The robot's two electronics boxes each need four corner posts, 32 posts a year in all. One design should serve every corner.

A box measures 230 × 600 mm outside. Its 1.2 mm side and end panels meet at right angles around the post. Below is a 9 mm wooden floor, fixed from underneath with M6 screws; above is a 1 mm lid that crews remove often by hand.

Measured from the floor's top, the battery's terminals reach 175 mm, and their leads need another 30 mm. The battery stands 30 mm behind the inside of the front panel, so the post has to fit in that gap.

Panels differ from corner to corner, with M6 fixings at 35, 135 or 185 mm above the floor. No payload passes through the posts. They keep the panels square against knocks and vibration, in dry and dusty conditions.

Panels fix at different heights on two neighbouring faces, so a 25 mm square T-slot profile suits every corner. Its slots accept an M6 nut at any height, and no side holes have to be drilled or matched to a left or right version.

The length is 216 mm. That clears the 175 mm terminals by 41 mm, enough for the leads' 30 mm. At 25 mm deep, the post leaves 5 mm to the battery.

Both ends are tapped M6 in the profile's 5 mm core, with 15 mm of thread. The core is open along the whole post, so no hole has to be drilled first. The lower thread takes the floor screw, and the upper one can take a hand screw through the lid. As the ends are the same, a post cannot be fitted upside down.

The material is 6063-T6 profile, sawn square so that the floor and lid sit flat. Thirty-two a year need only a saw stop and a tap.

The model, in CadQuery:

```python
"""Box post."""

import cadquery as cq

BAR = 25
HALF = BAR / 2
BAR_CORNER, BAR_CORE = 1.5, 5
SLOT, SLOT_LIP, SLOT_ROOM, SLOT_DEPTH, SLOT_FLOOR = 6.5, 2.2, 14.4, 8, 6
BOX_H = 216
TAP, TAP_DEPTH = 6, 15


def both_halves(half):
    return half + [(r, -a) for r, a in reversed(half)]


# T-slot profile
lip, floor = HALF - SLOT_LIP, HALF - SLOT_DEPTH
slot = (
    cq.Workplane("XY")
    .polyline(both_halves([
        (HALF, SLOT / 2),
        (lip, SLOT / 2),
        (lip, SLOT_ROOM / 2),
        (floor + (SLOT_ROOM - SLOT_FLOOR) / 2, SLOT_ROOM / 2),
        (floor, SLOT_FLOOR / 2),
    ]))
    .close()
    .extrude(BOX_H)
)

bar = (
    cq.Workplane("XY")
    .rect(BAR, BAR)
    .extrude(BOX_H)
    .edges("|Z")
    .fillet(BAR_CORNER)
)
for angle in (0, 90, 180, 270):
    bar = bar.cut(slot.rotate((0, 0, 0), (0, 0, 1), angle))

# Core hole, threaded at both ends
core = cq.Workplane("XY").circle(BAR_CORE / 2).extrude(BOX_H)
bottom_tap = cq.Workplane("XY").circle(TAP / 2).extrude(TAP_DEPTH)
top_tap = bottom_tap.translate((0, 0, BOX_H - TAP_DEPTH))

result = bar.cut(core).cut(bottom_tap).cut(top_tap)
```
